- Closes one end of a hollow brush roller and takes its drive; the roller is pulled off the drive by hand for cleaning.
- Datum: end face of the roller's core; depth inward.
- Core: ABS tube, 22 mm outside. The bore is 17 mm at the mouth and narrows by 0.55 degrees a side.
- A slot crosses the core's end face, 4.2 mm wide and 1.9 mm deep.
- Drive stub: 5.6 mm square, entering 3.5 mm deep. The roller slides 4 mm sideways to leave it.
- Torque: 0.06 N m running, 0.2 N m in a jam; 1,370 rpm.
- Hair and dust must stay out of the tube.
- The plug stays in the core for life.
- 60,000 a year.

Torque comes in by a square and must leave into a thin tube. Glue alone would carry every jam, so a bar across the plug's face, 20 x 4 x 1.8 mm, drops into the core's slot. It bears on the core between radius 8.5 and 10. At 0.2 N m each end pushes with 0.2 / 0.0185 = 11 N on 2.7 mm², or 4 MPa, which is light for ABS. The glue only holds the plug in.

The socket is 5.9 mm square, with 0.15 mm of play a side, so the roller finds its stub by hand. It is 7 mm deep for a stub of 3.5, and its closed end keeps dirt out of the tube.

The body is 16.9 mm in diameter and 9 mm long, with the same taper as the bore, so it centres as it goes home. A ring-shaped hollow from the inner end evens out the walls, which spares the moulding sink marks. ABS matches the core, so one adhesive suits both.

The model, in FreeCAD:

```python
"""Drive plug."""

import math

import FreeCAD as App
import Part
from FreeCAD import Vector

WALL = 2
DRAFT = 0.6
CORE_R = 11


def disc(d, a, b, draft=DRAFT):
    """A round prism of diameter d at height a, drafted towards b."""
    height = abs(b - a)
    end_r = d / 2 - height * math.tan(math.radians(draft))
    return Part.makeCone(d / 2, end_r, height, Vector(0, 0, a), Vector(0, 0, b - a))


def square(size, height, draft=DRAFT):
    """A square prism standing on z = 0, drafted towards its top."""
    low = size / 2
    top = low - height * math.tan(math.radians(draft))
    wedge = Part.makeWedge(-low, 0, -low, -top, -top, low, height, low, top, top)
    return wedge.rotated(Vector(0, 0, 0), Vector(1, 0, 0), 90)


hole = True

end = disc(16.9, 0, 9, draft=0.55)
core = disc(10.4 if hole else 7, 9, WALL, draft=-DRAFT)
end = end.cut(disc(13.8, 9, WALL).cut(core))
if hole:
    end = end.fuse(Part.makeBox(2 * (CORE_R - 1), 4, 1.8, Vector(1 - CORE_R, -2, 0)))
    end = end.cut(square(5.9, 7))
else:
    lead = 0.3
    end = end.cut(Part.makeCylinder(3.1 / 2, 7))
    end = end.cut(Part.makeCone(3.1 / 2 + lead, 3.1 / 2, lead))

result = end.removeSplitter()
Part.show(result)
```
